A radio receiver of 2 g, with a flat card face 28.5 x 23 mm, has to hang under the upper deck of a small quadcopter. Measured from the deck's centre, x forward, the receiver is centred at x -9.7 mm. The deck is cut by windows: two at the sides with corners, before rounding, at (-8.6, ±2.3), (-0.8, ±2.3), (5.8, ±10) and (-13.6, ±10), and one at the tail with corners, before rounding, at (-12.4, 0), (-19.7, ±9.6) and (-23, 0), whose rounded front reaches x -13.2 and whose rounded back reaches x -21.9. Three leads of 0.9 mm run between receiver and deck, about 9 to 11 mm left of the centreline. At most 2.8 mm may separate deck and card, or the receiver meets the connectors below it. Hard landings pull it down with about 5 N. The build is 5,000 a year, for dry halls.

Foam tape sticks only where there is deck, so the pad follows the web between the windows instead of being a rectangle with sticky foam open to dust. Its spine is 3.8 mm wide on a 4.6 mm web, and it spreads to 13.7 mm at the front and into two legs at the rear.

That leaves about 138 mm² of bond. A landing loads it with 5 N / 138 mm² = 0.036 MPa on average. The receiver's centre lies 4.2 mm behind the pad's, which is at x -5.5, so the pull also tilts it with 5 N x 4.2 mm = 21 N·mm. On the pad's second moment of area of 6,100 mm⁴ that adds 21 x 11 / 6,100 = 0.038 MPa at the ends of the rear legs, 11 mm from the pad's centre. The peak there is about 0.07 MPa, which is still light for adhesive foam.

At 2 mm thick it gives the 0.9 mm leads room to pass and leaves 0.8 mm between receiver and connectors. It reaches no farther than 6.9 mm from the centreline, so the leads run beside it. The outline is odd but flat, which a steel-rule die cuts as easily as a square.

The model, in CadQuery:

```python
"""Receiver pad."""

import cadquery as cq

RX_PAD, RX_PAD_T = [(-12, 0), (-17, 6.5), (-11.9, 6.5), (-8.9, 1.9), (-0.6, 1.9), (4.4, 7.7)], 2


def both_sides(corners):
    """The corners of a left half, followed by those of the right."""
    return corners + [(x, -y) for x, y in reversed(corners) if y]


result = (
    cq.Workplane("XY")
    .polyline(both_sides(RX_PAD))
    .close()
    .extrude(RX_PAD_T)
    .edges("|Z exc (<X or >X)")
    .fillet(1)
    .edges("|Z and (<X or >X)")
    .fillet(0.5)
)
```
